Please design the hook that locks an aircraft's canopy to its hatch by a 9 degree turn, clockwise seen from above. Six are spread round the canopy, so 900 a year.

Heights are from the ledge's top face, radii from the hull's axis. The hatch's edge is 1.2 mm sheet at radius 156. Each hook enters by an opening 29.6 mm wide that reaches radius 160.2, then turns under the edge beside it; the opening's end is there to stop it. The edge has a 2.4 mm nick, 2 degrees from the engaged length's middle toward the opening.

Above, the hook joins the inside of the dome, a sphere of radius 226.3 centred 148 mm below the ledge. A flat rim there has its underside at 2.7 mm and a notch for the hook, 27.1 mm wide and out to radius 162.5.

A gasket pushes the canopy up with 60 N in all, and two hands turn it with about 5 N m. It lives outdoors and is opened at every battery change.

Each hook holds only 60 / 6 = 10 N, but it is worked at every battery change. A flexing snap would tire and creep, so this hook is rigid and the gasket supplies the spring.

Its foot is 4 mm thick and reaches 3.8 mm under the hatch's edge. A ramp 2.2 mm deep, at about 13 degrees, leads it under and squeezes the gasket as the canopy turns. A block at the other end meets the side of the opening and stops the turn. A ridge 0.4 mm high clicks into the nick, held up by the gasket.

The head fills the rim's notch, which places it, and its top follows the dome's sphere less 0.1 mm for adhesive. That gives about 250 mm² of bond, so 10 N is 0.04 MPa.

A mould that opens along the radius could form sphere, ramp, block and ridge without slides, but the solid head, nearly 10 mm thick, would sink, and 900 a year hardly repay a tool. Sintered from PA12 powder, it needs no tool.

CAD program (OpenSCAD, mm):

```openscad
// Canopy clip. A rigid bayonet hook, bonded to the dome in a notch of the rim; z = 0 is the ledge. A 13 degree ramp draws its foot under the hatch's edge.

$fn = 720;
eps = 0.01;

GLUE_PLAY = 0.1;  // gap for adhesive, taken off the radius
LEAD_IN = 0.5;
SHELL_WALL = 1.2;
LEDGE_Z = 434;
HATCH_R = 156;
RING_R = 161;
CROWN_Z = 514;
DOME_R = 228;
CANOPY_WALL = 1.7;
GASKET_SQUEEZED = 2.7;
RIM_NOTCH = 1.5;
CLIP_ARC = 8;
CLIP_STOP_ARC = 1.5;
CLIP_RAMP_ARC = 3.5;
CLIP_T = 3;
CLIP_PLAY = 0.4;
CLIP_BITE = 3.8;
CLIP_FOOT = 4;
CLIP_RAMP = 2.2;
// a ridge on each foot, which the gasket holds up in a nick of the hatch's edge
DETENT_AT = 2;
DETENT_W = 2.4;
DETENT_H = 0.4;

CLIP_SPAN = CLIP_ARC + CLIP_STOP_ARC;

stem = HATCH_R - CLIP_PLAY;
toe = HATCH_R + CLIP_BITE;
head = RING_R + RIM_NOTCH - GLUE_PLAY;
land = GASKET_SQUEEZED;
dome = DOME_R - CANOPY_WALL - GLUE_PLAY;
sole = -SHELL_WALL - CLIP_FOOT;
dome_steps = 16;

function chord(angle, radius) = 2 * radius * sin(angle / 2);

// height of the dome's inside at radius r
function dome_z(r) = CROWN_Z - DOME_R + sqrt(dome * dome - r * r) - LEDGE_Z;

// An outline of (radius, z) points, revolved about z from one angle through an arc.
module turned(profile, from, arc) {
    rotate([0, 0, from])
        rotate_extrude(angle = arc)
            polygon(profile);
}

// An outline of (y, z) points, extruded along x.
module along_x(profile, x, length) {
    translate([x, 0, 0])
        rotate([90, 0, 90])
            linear_extrude(length)
                polygon(profile);
}

module hook() {
    turned(concat(
        [[stem - CLIP_T, dome_z(stem)], [stem - CLIP_T, sole], [stem, sole],
         [stem, land], [head, land]],
        [for (i = [0 : dome_steps])
            let (r = head + (stem - head) * i / dome_steps) [r, dome_z(r)]]
    ), -CLIP_ARC / 2, CLIP_SPAN);
}

module foot() {
    turned([
        [stem - 1, sole], [toe - LEAD_IN, sole], [toe, sole + LEAD_IN],
        [toe, -SHELL_WALL], [stem - 1, -SHELL_WALL]
    ], -CLIP_ARC / 2, CLIP_SPAN);
}

module stop() {
    turned([
        [stem - eps, -SHELL_WALL - eps], [toe - 2 * LEAD_IN, -SHELL_WALL - eps],
        [toe - 2 * LEAD_IN, land + eps], [stem - eps, land + eps]
    ], CLIP_ARC / 2, CLIP_STOP_ARC);
}

module ramp() {
    start = -chord(CLIP_ARC, toe) / 2;
    run = chord(CLIP_RAMP_ARC, toe);
    slope = CLIP_RAMP / run;
    along_x([
        [start - eps, -SHELL_WALL - CLIP_RAMP - eps * slope],
        [start + run + eps / slope, -SHELL_WALL + eps],
        [start - eps, -SHELL_WALL + eps]
    ], stem - 1, 2 * CLIP_BITE);
}

module detent() {
    rotate([0, 0, DETENT_AT])
        along_x([
            [-DETENT_W / 2, -SHELL_WALL - eps], [DETENT_W / 2, -SHELL_WALL - eps],
            [DETENT_W / 2, -SHELL_WALL],
            [DETENT_W / 6, DETENT_H - SHELL_WALL], [-DETENT_W / 6, DETENT_H - SHELL_WALL],
            [-DETENT_W / 2, -SHELL_WALL]
        ], stem - 1, CLIP_BITE);
}

union() {
    hook();
    difference() {
        foot();
        ramp();
    }
    stop();
    detent();
}
```
